Two climbing tracks, one on each side of a robot, swing together. A clutch on the robot's centre plane drives each through its own shaft. Design that shaft; positions are from the centre plane, in mm.

- The clutch hub has a hexagonal bore, 19 across flats, from 0 to 19. The two shafts butt at 0.
- The track's end cap has the same hexagon from 194.6 to 210.
- Between them the shaft turns in 22 mm bushes at 20–31, 93.5–104.5 and 176.5–188.5.
- A lip seal for 22 mm sits at 189–193 and is pushed on over the outer end.
- An M6 rod runs through both shafts and draws the caps together. Its nuts press on 25 mm washers, 3 mm thick, which lie on the outer ends at 210.
- Torque: 120 Nm, when the clutch slips with one track jammed.
- The shaft goes in from outside, through the bushes.
- 80 a year.

The rod needs a way through, so I start from drawn 7075 tube with a 15 mm bore. The body is ground and hard anodised, to 21.95 mm over the coating, to run in the bushes and under the seal; left bare, the alloy would score. It is 210 mm long, flush with the cap, so that the rod squeezes the two shafts as one solid column and no bearing takes its pull.

Each end has a milled hexagon, 18.95 mm across flats. Its corners are turned down to 21 mm, so that they pass the seal's lip. A 15° cone behind the outer hexagon then lifts the seal's lip onto the full diameter.

The hexagon is the weakest section. Counted only as a ring of 18.95 by 15 mm, it has 812 mm³ against torsion: 120,000 / 812 = 148 MPa. The alloy yields in shear near 290.

The model, in OpenSCAD:

```openscad
// Flipper shaft.

$fn = 96;

FLIPPER_SHAFT = 22;
FLIPPER_BORE = 15;
FLIPPER_HEX = 19;
HEX_CORNERS = 21;
CAP_FROM = 194.6;
CAP_TO = 210;
CLUTCH_HALF = 19;
eps = 0.01;

module hexagon(flats) {
    circle(d = flats / cos(30), $fn = 6);
}

// Everything outside the hexagon, from one height to another.
module hex_cutter(start, end) {
    translate([0, 0, start])
        linear_extrude(end - start)
            difference() {
                circle(d = FLIPPER_SHAFT);
                hexagon(FLIPPER_HEX - 0.05);
            }
}

// A pair butt in the clutch hub and end flush with the hub caps, so the tie rod loads them and no bearing.
module flipper_shaft() {
    bore = FLIPPER_BORE / 2;
    corner = HEX_CORNERS / 2;
    r = (FLIPPER_SHAFT - 0.05) / 2;
    tip = 1;

    inner = [[bore, 0], [corner - tip, 0], [corner, tip], [corner, CLUTCH_HALF], [r, CLUTCH_HALF + 0.5]];
    outer = [[r, CAP_FROM - 1.8], [corner, CAP_FROM], [corner, CAP_TO - tip], [corner - tip, CAP_TO], [bore, CAP_TO]];  // a 15 degree cone leads the seal's lip on

    difference() {
        rotate_extrude() polygon(concat(inner, outer));
        hex_cutter(-eps, CLUTCH_HALF);
        hex_cutter(CAP_FROM, CAP_TO + eps);
    }
}

flipper_shaft();
```
